- Closes the bottom of a valve box and carries it, about 25 kg in all, on a stand.
- Datum: the middle of the box's front edge; sizes are rearward, then sideways.
- The box's three-sided wall stands on the floor. It is 520 mm wide outside, with front corners of 3.9 mm radius. A door frame closes the rear, its front face at 192.1 mm.
- The stand is 260 mm wide, with M8 bolts at 31 and 161 mm, 105 mm either side.
- Cables go down at 44 mm on the centre line, through 63 mm openings in the parts below.
- Agent hoses inside may leak. Liquid must not stay in the box or run down onto the electrics below.
- 50 a year.

A flat sheet does this job. It is laser-cut from 1.9 mm DC01, and the walls stand on it and are welded round the edge. It measures 192.1 by 520 mm, with the two front corners rounded to match the wall's bends.

Four 9 mm holes take the M8 bolts. With 25 kg on four bolts each carries about 60 N, so the sheet needs no ribs.

The 63 mm cable hole lines up with those below, and one size of grommet hole serves all. A leak would take that way down to the electrics, so it is given an easier one: two 8 mm drains at 165 mm, 215 mm either side of centre. They lie 85 mm outside the stand, and drops fall past it. The cable hole needs a grommet with a raised collar, so that liquid finds the drains first.

The model, in OpenSCAD:

```openscad
// Box floor.

$fn = 96;

SHEET = 1.9;
BEND_R = 2;  // inside radius of all thin sheet
SET_BACK = BEND_R + SHEET;
CLEAR_8 = 9;

CABLE_X = 620;
CABLE_HOLE = 63;
BOX_X = 576;
BOX_D = 194;
BOX_W = 520;
BOX_BOLTS = [for (x = [31, 161], y = [-105, 105]) [x, y]];
DRAINS = [for (y = [-215, 215]) [165, y]];
DRAIN_D = 8;

module box_plan() {
    hull() {
        for (s = [-1, 1])
            translate([SET_BACK, s * (BOX_W / 2 - SET_BACK)])
                circle(r = SET_BACK);
        translate([SET_BACK, -BOX_W / 2])
            square([BOX_D - SHEET - SET_BACK, BOX_W]);
    }
}

module holes(places, d) {
    for (p = places)
        translate(p)
            circle(d = d);
}

linear_extrude(height = SHEET)
    difference() {
        box_plan();
        holes(BOX_BOLTS, CLEAR_8);
        holes([[CABLE_X - BOX_X, 0]], CABLE_HOLE);
        holes(DRAINS, DRAIN_D);
    }
```
